- Covers the upper end of a small drone's motor and its two leads, and stops the motor from lifting. Four a craft, 120,000 a year.
- Datum: motor axis at the top face of the arm's pad; mm.
- Motor can: 8 across, stands 6.5 out of the pad. Its two 0.6 leads leave the end and go down through a slot on the inboard side, 4 wide as far as 5.3 from the axis and then 2.8 wide as far as 6.3.
- Three more slots, outboard and to both sides, are 4 wide and reach 5.3 from the axis. The pad is 1.2 thick there, and 1.4 below its underside the collar of the propeller guard begins.
- The can runs warm and needs air.
- Lift on the motor in a 40 g knock: 2 N. At assembly the propeller is pressed on from below with up to 120 N, with the top of this part backed.
- It must go on and come off without tools.

The 120 N at assembly counts for far more than the 2 N in flight. A shoulder inside catches the can's rim after 0.15 mm of play. The rim bears on 6.6 mm², about 18 MPa, and the wall above has some 27 mm², about 4 MPa. PA6 stands both and is springy enough for snaps. But the top is a dome: on a flat plate the 120 N would stand on about 1 mm² of it, some 120 MPa, and dent it. The press must back it with a cup of 4.8 mm radius, 2.5 mm deep, which clears the hood.

Two legs, one in each side slot, hook under the pad. Slits free them up to 2.5 mm above it, which makes them nearly 4 mm long and 0.6 mm thick. To pass the slot they bend 0.4 mm, about 2.5 % strain. Pressed in just above the pad, they let go again. A tab fills the outboard slot.

A hood on the inboard side, 2.2 mm wide inside at its foot, takes the two leads. Three small windows show the can to the air. The windows need three slides in the injection mould; slits and barbs draw with its two halves, and the snaps save eight screws a craft.

The model, in build123d:

```python
"""Motor cap."""

import functools
import math
from build123d import *

UP = (Align.CENTER, Align.CENTER, Align.MIN)
FAR = 70  # default reach of a prism
RIB_DRAFT = 0.6
MOTOR_D, MOTOR_L, MOTOR_Z = 8, 20, 11.5
PAD_TOP = 25
ARM_ROOF = 1.2
WINDOWS = (0, 90, 270)
CAP_R, CAP_H, CAP_BORE = 4.9, 12.1, MOTOR_D + 0.1
CAP_SHOULDER_R, CAP_PLAY = 3.7, 0.15  # stops the rim of the can, should thrust lift it
CAP_WINDOW_W, CAP_WINDOW_Z = 2.6, (4.4, 6.1)
HOOD_W, HOOD_R, HOOD_H, HOOD_WALL, HOOD_LEAN = 3.8, 7.1, 9.2, 0.8, 3
LEG_W, LEG_IN, LEG_OUT, LEG_ROOT, LEG_END = 3.4, 4.6, 5.2, 2.5, -2.3
LEG_SLIT, BARB = 0.5, 0.45


def prism(plane, outline, reach=FAR):
    """An outline drawn out to both sides of its plane."""
    with BuildPart() as body:
        with BuildSketch(plane):
            Polygon(*outline, align=None)
        extrude(amount=reach, both=True)
    return body.part


def frustum(levels):
    """A tapered block through rectangles (z, x0, x1, y0, y1)."""
    with BuildPart() as body:
        for z, x0, x1, y0, y1 in levels:
            with BuildSketch(Plane.XY.offset(z)):
                with Locations(((x0 + x1) / 2, (y0 + y1) / 2)):
                    Rectangle(x1 - x0, y1 - y0)
        loft(ruled=True)
    return body.part


def lean(height, angle=RIB_DRAFT):
    return height * math.tan(math.radians(angle))


CAP_SHOULDER = MOTOR_Z + MOTOR_L + CAP_PLAY - PAD_TOP


def cap_room():
    """The room in a cap for the end of the motor and its leads."""
    with BuildPart() as room:
        with BuildSketch(Plane.XZ):
            with BuildLine():
                crown = CAP_H - CAP_R + CAP_SHOULDER_R + 0.2
                Polyline((0, crown), (0, LEG_END), (CAP_BORE / 2 + 0.1, LEG_END), (CAP_BORE / 2, CAP_SHOULDER), (CAP_SHOULDER_R, CAP_SHOULDER), (CAP_SHOULDER_R, crown - CAP_SHOULDER_R))
                RadiusArc((CAP_SHOULDER_R, crown - CAP_SHOULDER_R), (0, crown), -CAP_SHOULDER_R)
            make_face()
        revolve(axis=Axis.Z)
        inner, top = HOOD_R - HOOD_WALL, HOOD_H - HOOD_WALL
        half = HOOD_W / 2 - HOOD_WALL
        add(frustum([(0, -inner, -2, -half, half), (top, lean(top, HOOD_LEAN) - inner, -2, lean(top) - half, half - lean(top))]))
    return room.part


def cap_window():
    with BuildPart() as window:
        with Locations((CAP_R, 0, CAP_WINDOW_Z[0])):
            Box(3, CAP_WINDOW_W, CAP_WINDOW_Z[1] - CAP_WINDOW_Z[0], align=UP)
    return window.part


@functools.cache
def make_motor_cap():
    waist = CAP_R - 0.1
    catch = -ARM_ROOF - CAP_PLAY
    with BuildPart() as hood:
        add(frustum([(0, -HOOD_R, -2, -HOOD_W / 2, HOOD_W / 2), (HOOD_H, lean(HOOD_H, HOOD_LEAN) - HOOD_R, -2, lean(HOOD_H) - HOOD_W / 2, HOOD_W / 2 - lean(HOOD_H))]))
        fillet(hood.faces().sort_by(Axis.X)[0].edges().sort_by(Axis.Z)[1:], 0.7)
    with BuildPart() as cap:
        with BuildSketch(Plane.XZ):
            with BuildLine():
                Polyline((0, CAP_H), (0, 0), (CAP_R, 0), (waist, CAP_H - waist))
                RadiusArc((waist, CAP_H - waist), (0, CAP_H), -waist)
            make_face()
        revolve(axis=Axis.Z)
        add(hood.part)
        # two snap legs, freed by slits, and a tab that fills the outer slot of the pad
        with Locations((0, CAP_R, 0), (0, -CAP_R, 0)):
            Box(LEG_W + 2 * LEG_SLIT, CAP_R, LEG_ROOT, align=UP, mode=Mode.SUBTRACT)
        leg = [(LEG_IN, LEG_END), (LEG_OUT - 0.05, LEG_END), (LEG_OUT + BARB, catch - 0.2), (LEG_OUT + BARB, catch), (LEG_OUT, catch), (LEG_OUT - 0.05, LEG_ROOT + 0.4),
               (CAP_R - 0.4, LEG_ROOT + 1.3), (3.5, LEG_ROOT + 1.3), (3.5, LEG_ROOT), (LEG_IN - 0.08, LEG_ROOT)]
        with PolarLocations(0, 2):
            add(prism(Plane.YZ, leg, LEG_W / 2))
        add(prism(Plane.XZ, [(3.5, -1), (LEG_OUT - 0.3, -1), (LEG_OUT - 0.05, -0.6), (LEG_OUT - 0.05, 0.2), (3.5, 1)], LEG_W / 2))
        add(cap_room(), mode=Mode.SUBTRACT)
        with Locations(*[Rotation(0, 0, turn) for turn in WINDOWS]):
            add(cap_window(), mode=Mode.SUBTRACT)
    return cap.part


result = make_motor_cap()
```
